Two of a robot's four outer lower legs are of this hand, 40,000 a year, and swing by up to 55 degrees at the knee. With the knee's axis as datum (x down the leg, y toward its push rod), a 3 mm pin joins the shin to thigh eyes 13.4 mm apart inside, and the foot meets the floor about 102 mm down; the rod, 1.2 mm thick, turns on a 1.5 mm long bush on an M2 screw at (33.5, 2.5), in a plane 4.85 mm from the leg's middle toward the body, and its nut is tightened from the side away from the body. The foot carries 1.2 N in walking and 5 N across the leg when someone holds it in mid-stride, on indoor floors.

A folded channel gives the knee two bearings in one light piece. It is made of 0.9 mm 5052-H32 in a progressive die and is 13 mm wide, 0.2 mm clear of each thigh eye. The knee holes are 3.1 mm.

The flange next to the body carries a lug of 4 mm radius with a 2.2 mm hole for the rod's screw. The rod then runs inside the channel, 0.15 mm from that flange, so the screw hardly overhangs. The opposite flange has a notch of 3.6 mm radius, through which a spanner reaches the nut.

Below the rod one flange is enough. The channel becomes an angle, whose web narrows from about 10 to 6 mm and stops at 90 mm, and the far flange runs on as a rounded foot. There 5 N acts 12 mm from the web's end, on a section 0.9 x 4.3 mm: 60 / 2.8 = 21 MPa.

The part in FreeCAD (millimetres):

```python
"""Right shin."""

import math
import FreeCAD as App
import Part
from FreeCAD import Vector

TH = 0.9  # sheet; every bend has an inside radius of one thickness
EYE_R = 4
KNEE_HOLE = 3.1
M2_HOLE = 2.2
SHIN_W, SHIN_R, SHIN_PIN, SHIN_WEB_FROM = 13, 4.5, (33.5, 2.5), 13
OUTER_TIP = (100.5, -2.6, 1.9)
OUTER_WEB_TO = 90


def polar(centre, radius, angle):
    return Vector(centre[0] + radius * math.cos(math.radians(angle)), centre[1] + radius * math.sin(math.radians(angle)), 0)


def line(a, b):
    return Part.LineSegment(a, b).toShape()


def arc(a, b, c):
    return Part.Arc(a, b, c).toShape()


def channel(width, edge, x, t=TH):
    """The section at x of a channel whose bends begin at y = -edge and whose web lies below."""
    z = width / 2 - 2 * t

    def bend(radius, side, angle):
        a = math.radians(angle)
        return Vector(x, -edge - radius * math.sin(a), side * (z + radius * math.cos(a)))

    return Part.Face(Part.Wire([
        line(bend(2 * t, -1, 90), bend(2 * t, 1, 90)),
        arc(bend(2 * t, 1, 90), bend(2 * t, 1, 45), bend(2 * t, 1, 0)),
        line(bend(2 * t, 1, 0), bend(t, 1, 0)),
        arc(bend(t, 1, 0), bend(t, 1, 45), bend(t, 1, 90)),
        line(bend(t, 1, 90), bend(t, -1, 90)),
        arc(bend(t, -1, 90), bend(t, -1, 45), bend(t, -1, 0)),
        line(bend(t, -1, 0), bend(2 * t, -1, 0)),
        arc(bend(2 * t, -1, 0), bend(2 * t, -1, 45), bend(2 * t, -1, 90)),
    ]))


def shin_flange(tip, lug):
    """With a lug for the push rod, or with a notch that lets the spanner reach the rod's nut. Without a tip it ends at the lug."""
    # the top edge is tangent to the knee eye and runs to the tip or to a point above the pin
    x, y, r = tip if tip else (SHIN_PIN[0], 3, 0)
    normal = math.degrees(math.atan2(y, x) + math.acos((SHIN_R - r) / math.hypot(x, y)))
    top, bottom = polar((0, 0), SHIN_R, normal), Vector(0, -SHIN_R, 0)
    edges = [arc(top, Vector(-SHIN_R, 0, 0), bottom)]
    if tip:
        low, high = Vector(x, y - r, 0), polar(tip, r, normal)
        edges += [line(bottom, low), arc(low, Vector(x + r, y, 0), high), line(high, top)]
    else:
        height = SHIN_R - polar((0, 0), 1, normal).dot(Vector(*SHIN_PIN, 0))
        sweep = normal + math.degrees(math.acos(height / EYE_R))
        corner = Vector(SHIN_PIN[0] + EYE_R, -SHIN_R, 0)
        start, middle, finish = [polar(SHIN_PIN, EYE_R, a) for a in (0, sweep / 2, sweep)]
        edges += [line(bottom, corner), line(corner, start), arc(start, middle, finish), line(finish, top)]
    flange = Part.Face(Part.Wire(edges)).extrude(Vector(0, 0, TH))

    pin = Vector(*SHIN_PIN, 0)
    if lug:
        flange = flange.cut(Part.makeCylinder(M2_HOLE / 2, TH + 2, pin - Vector(0, 0, 1)))
    else:
        notch = Part.makeCylinder(3.6, TH + 2, pin - Vector(0, 0, 1))
        # the seam of the cylinder goes to the open side of the notch
        notch.rotate(pin, Vector(0, 0, 1), 90)
        flange = flange.cut(notch).Solids[0]
        centre = pin + Vector(0, 0, TH / 2)
        mouth = [e for e in flange.Edges if abs(e.CenterOfMass.distanceToPoint(centre) - 3.6) < 0.01]
        flange = flange.makeFillet(0.8, mouth)
    return flange.cut(Part.makeCylinder(KNEE_HOLE / 2, TH + 2, Vector(0, 0, -1)))


long_side = -1

end, z = SHIN_PIN[0] + EYE_R, SHIN_W / 2
web = channel(SHIN_W, SHIN_R, SHIN_WEB_FROM).extrude(Vector(OUTER_WEB_TO - SHIN_WEB_FROM, 0, 0))

corners = [(end, -z - 1), (OUTER_WEB_TO + 1, -z - 1), (OUTER_WEB_TO + 1, z - 6), (end, 2 * TH + 1 - z)]
points = [Vector(x, 0, long_side * y) for x, y in corners]
waste = Part.Face(Part.makePolygon(points + points[:1])).extrude(Vector(0, -10, 0))
inner = points[-1] + Vector(0, -5, 0)
waste = waste.makeFillet(0.6, [e for e in waste.Edges if e.CenterOfMass.distanceToPoint(inner) < 0.01])
web = web.cut(waste)

flanges = []
for side in (-1, 1):
    flange = shin_flange(OUTER_TIP, False) if side == long_side else shin_flange(None, True)
    flanges.append(flange.translated(Vector(0, 0, min(side * z, side * (z - TH)))))

result = web.multiFuse(flanges).removeSplitter()
Part.show(result)
```
